A robot's lower arm is an open aluminium trough, 290 mm between its joints. It needs a lid that also stiffens it against twist.

Datum: lower joint axis, x across, z along the arm, heights from the trough's face.
- Face outline: R65 at z = 0 and R59 at z = 290, drawn in to 98 mm across between z = 100 and 205 by hollows of R150.
- M4 threads, 9.5 mm deep, at (±40, −40), (±47, 38), (±41, 108), (±41, 192), (±49, 276), (±22, 336).
- Two Ø5 pins stand 7 mm out at x = −41.5, z = 82 and 224.
- Connectors inside rise 16 mm above the face, up to 38 mm either side of centre at z = 137.
- Twist along the arm: about 90 N m, reversing (estimate).
- Oil mist must stay out; service staff must be able to lift it off.
- 400 a year.

Twist decides the joint. A soft gasket would let lid and trough slide on each other, so the cover lies metal to metal on flange sealant and the two form a closed box. With about 90 × 36 mm enclosed, the shear flow is 90,000 / (2 × 90 × 36) = 14 N/mm: 3.5 MPa in a 4 mm wall, and about 3 MPa in the sealant on a 5 mm rim. Screw friction alone would be marginal, so the sealant joint must be tested.

I sand-cast it in A356, 22 mm high, which leaves about 2 mm over the connectors. Twelve recessed screw seats lie 12 mm above the rim; an M4 × 20 reaches 8 mm into the arm.

One pin enters a reamed hole, the other a slot 2 mm longer than its width, so hole spacing need not match exactly. Beside each pin a notch 1.5 mm deep takes a blade that breaks the sealant.

The model, in CadQuery:

```python
"""Lower arm cover. The trough's face is at y = 148, and the cover rises from it toward +y; x and z are as in the brief."""

import math
import cadquery as cq

ARM_LENGTH = 290  # lower joint axis to upper joint axis
STOCK = 2  # machining stock on castings
COVER_WALL = 4
SLIP, SPIGOT_PLAY = 0.02, 0.1  # clearance: of the reamed hole on its pin; of the slot across its pin
CLEAR = {4: 4.5}


def polar(r, angle, centre=(0, 0)):
    return centre[0] + r * math.cos(math.radians(angle)), centre[1] + r * math.sin(math.radians(angle))


def inset(corners, by):
    """An outline is a list of circles (u, v, r), anticlockwise, joined by tangents; r is negative in a hollow."""
    return [(u, v, r - by) for u, v, r in corners]


def tangent_normals(corners):
    """The angle at which each tangent of an outline faces outward."""
    return [
        math.degrees(math.atan2(v1 - v0, u1 - u0) - math.acos((r0 - r1) / math.hypot(u1 - u0, v1 - v0)))
        for (u0, v0, r0), (u1, v1, r1) in zip(corners, corners[1:] + corners[:1])
    ]


ARM_TOP = (0, ARM_LENGTH)
ARM_OUTLINE = [(0, 0, 65), (199, 100, -150), (199, 205, -150), (*ARM_TOP, 59), (-199, 205, -150), (-199, 100, -150)]
ARM_SEAM = 148
ARM_CROWN = 170
ARM_SCREWS = [(s * x, z) for x, z in ((40, -40), (47, 38), (41, 108), (41, 192), (49, 276), (22, 336)) for s in (-1, 1)]
ARM_COVER_SEAT = 12
ARM_DOWELS = [(-41.5, 82), (-41.5, 224)]
ARM_DOWEL_D, ARM_DOWEL_L, ARM_DOWEL_BOSS, PRY_X, PRY_H = 5, 14, 6, -49.5, 1.5
EDGE, NOTCH, FLARE, SPREAD = 6, 5.5, 3, 2

# The shortest way from each screw on the +x side to the cover's edge, as an angle
LOWER, MIDDLE, UPPER = tangent_normals(ARM_OUTLINE)[:3]
SCREW_WAYS = [-45, LOWER, MIDDLE, MIDDLE, UPPER, math.degrees(math.atan2(336 - ARM_LENGTH, 22))]


def level(y):
    """A workplane across y, with x and z as its axes; it faces -y."""
    return cq.Workplane("XZ", origin=(0, y, 0))


def outline(corners, y):
    normals = tangent_normals(corners)
    wire = level(y)
    for k, (u, v, r) in enumerate(corners):
        come, go = normals[k - 1], normals[k]
        sweep = (go - come) % 360 if r > 0 else -((come - go) % 360)
        start = polar(r, come, (u, v))
        wire = wire.lineTo(*start) if k else wire.moveTo(*start)
        wire = wire.threePointArc(polar(r, come + sweep / 2, (u, v)), polar(r, go, (u, v)))
    return wire.close()


def taper(first, last, start, end):
    return cq.Workplane(obj=cq.Solid.makeLoft([outline(first, start).val(), outline(last, end).val()], True))


def scallops(grow, start, end, draft):
    """The recesses of the screws, open to the cover's edge; they narrow toward the seam."""
    tools = []
    for k, (x, z) in enumerate(ARM_SCREWS):
        dx, dz = polar(16, SCREW_WAYS[k // 2])
        far = (x + math.copysign(dx, x), z + dz)
        corners = [(x, z, NOTCH + grow), (*far, NOTCH + grow + FLARE)]
        tools.append(outline(corners, start).extrude(start - end, taper=draft))
    return tools


land = ARM_SEAM + 2
seat = ARM_SEAM + ARM_COVER_SEAT + 1
crown_outline = inset(ARM_OUTLINE, 6)

# Outer skin
cover = taper(ARM_OUTLINE, crown_outline, land, ARM_CROWN).faces(">Y").edges().fillet(EDGE)
cover = cover.union(outline(ARM_OUTLINE, land).extrude(land - ARM_SEAM))
skin_draft = math.degrees(math.atan(SPREAD / (ARM_CROWN - ARM_SEAM - ARM_COVER_SEAT)))
for tool in scallops(SPREAD, ARM_CROWN + 1, seat, skin_draft):
    cover = cover.cut(tool)

# Room inside, which leaves the walls of the scallops and the dowel bosses
room = (
    taper(
        inset(ARM_OUTLINE, COVER_WALL + 0.8),
        inset(crown_outline, COVER_WALL - 0.5),
        ARM_SEAM - STOCK,
        ARM_CROWN - COVER_WALL,
    )
    .faces(">Y")
    .edges()
    .fillet(EDGE - COVER_WALL + 1)
)
room_end = ARM_SEAM - STOCK - 1
for tool in scallops(COVER_WALL + SPREAD - 0.5, ARM_CROWN, room_end, SPREAD / 2):
    room = room.cut(tool)
for at in ARM_DOWELS:
    room = room.cut(level(ARM_CROWN).moveTo(*at).circle(ARM_DOWEL_BOSS + 0.5).extrude(ARM_CROWN - room_end, taper=1.5))
cover = cover.cut(room)

# Screw holes and seats
cover = cover.cut(level(ARM_SEAM).pushPoints(ARM_SCREWS).circle(CLEAR[4] / 2).extrude(-(ARM_COVER_SEAT + 2)))
cover = cover.cut(level(seat + 0.3).pushPoints(ARM_SCREWS).circle(8 / 2).extrude(1.3))

# Reamed dowel hole
dowel_depth = ARM_DOWEL_L / 2 + 0.5
ream_r, core = (ARM_DOWEL_D + SLIP) / 2, (ARM_DOWEL_D - 0.2) / 2
dowel_x, dowel_z = ARM_DOWELS[0]
dowel = (
    cq.Workplane("XY", origin=(dowel_x, ARM_SEAM, dowel_z))
    .polyline([
        (0, -0.3),
        (ream_r, -0.3),
        (ream_r, dowel_depth),
        (core, dowel_depth),
        (core, dowel_depth + 1),
        (0, dowel_depth + 1 + 0.6 * core),
    ])
    .close()
    .revolve(360, (0, 0), (0, 1))
)
cover = cover.cut(dowel)

# Dowel slot
slot_d = ARM_DOWEL_D + SPIGOT_PLAY
cover = cover.cut(level(ARM_SEAM).pushPoints(ARM_DOWELS[1:]).slot2D(2 + slot_d, slot_d, 90).extrude(-dowel_depth))

# Pry notches
cover = cover.cut(level(ARM_SEAM).pushPoints([(PRY_X, z) for _, z in ARM_DOWELS]).slot2D(10, 6, 90).extrude(-PRY_H))

result = cover
```
